Please design the plate that closes the open left side of a welding machine's box column. The other three walls are one 5 mm steel shell, 420 mm wide, 480 mm deep and 1,400 mm high. Your plate goes between its front and back walls, 470 mm apart, and is welded to them, to the base below and to the top plate.

Heights from the lower edge: one arm enters the column with its top at 740 mm, another with its underside at 1,260 mm. A fitter must reach the welds and cable holes between them. The access cover is a sheet of 368 x 588 mm, centred at 1,030 mm on the plate's middle line, with eight 6.6 mm holes on the corners and side middles of a 344 x 564 mm rectangle.

The column carries a bending moment of 4.5 kN m in its depth. Indoor use, 60 a year.

The plate has to close the box, carry its share of the bending, and still let an arm in.

It is S235, which welds readily to the shell, and is laser cut in one pass: 470 x 1,400 x 5 mm. The opening is 320 x 540 mm, from 760 to 1,300 mm up, so it spans nearly the whole space between the arms. Its corners have a 20 mm radius to avoid sharp notches. The laser leaves its edges square, and these can cut the arm that reaches in, so a 0.5 mm chamfer at 45 degrees is ground all round the opening, on both faces. The cover laps it by 24 mm all round, and eight M6 threads sit in the middle of that lap.

Strength is not critical. With the opening taken out, the box still has a second moment of about 310 million mm⁴, so stress is 4.5 million x 240 / 310 million = 3.5 MPa. The 5 mm thickness matches the shell for welding and gives an M6 thread five turns, so no nuts are needed inside.

The model, in FreeCAD:

```python
"""Column side."""

import FreeCAD as App
import Part
from FreeCAD import Vector

PLATE_BREAK = 0.5  # ground at 45 degrees on the cut edges that an arm meets

TUBE_H = 100
COLUMN_D = 480
COLUMN_H = 1400
WALL = 5
HATCH_W, HATCH_H, HATCH_R, HATCH_Z, HATCH_LAP = 320, 540, 20, 1130, 24  # in the left side, within an arm's reach of every cable way
HATCH_SCREWS = [(i * (HATCH_W + HATCH_LAP) / 2, j * (HATCH_H + HATCH_LAP) / 2, 0) for i in (-1, 0, 1) for j in (-1, 0, 1) if i or j]
HATCH_TAPS = [Part.makeCylinder(6 / 2, WALL, Vector(x, y + HATCH_Z - TUBE_H, 0)) for x, y, _ in HATCH_SCREWS]

width = COLUMN_D - 2 * WALL
hatch_y = HATCH_Z - TUBE_H

side = Part.makeBox(width, COLUMN_H, WALL, Vector(-width / 2, 0, 0))
hatch = Part.makeBox(HATCH_W, HATCH_H, WALL, Vector(-HATCH_W / 2, hatch_y - HATCH_H / 2, 0))
hatch = hatch.makeFillet(HATCH_R, [e for e in hatch.Edges if e.BoundBox.ZLength > WALL / 2])
side = side.cut(hatch)

# the opening, on both faces
rim = [
    e for e in side.Edges
    if e.BoundBox.ZLength < WALL / 2
    and abs(e.CenterOfMass.x) < HATCH_W / 2 + 1
    and abs(e.CenterOfMass.y - hatch_y) < HATCH_H / 2 + 1
]
side = side.makeChamfer(PLATE_BREAK, rim)
side = side.cut(Part.makeCompound(HATCH_TAPS))

result = side
Part.show(result)
```
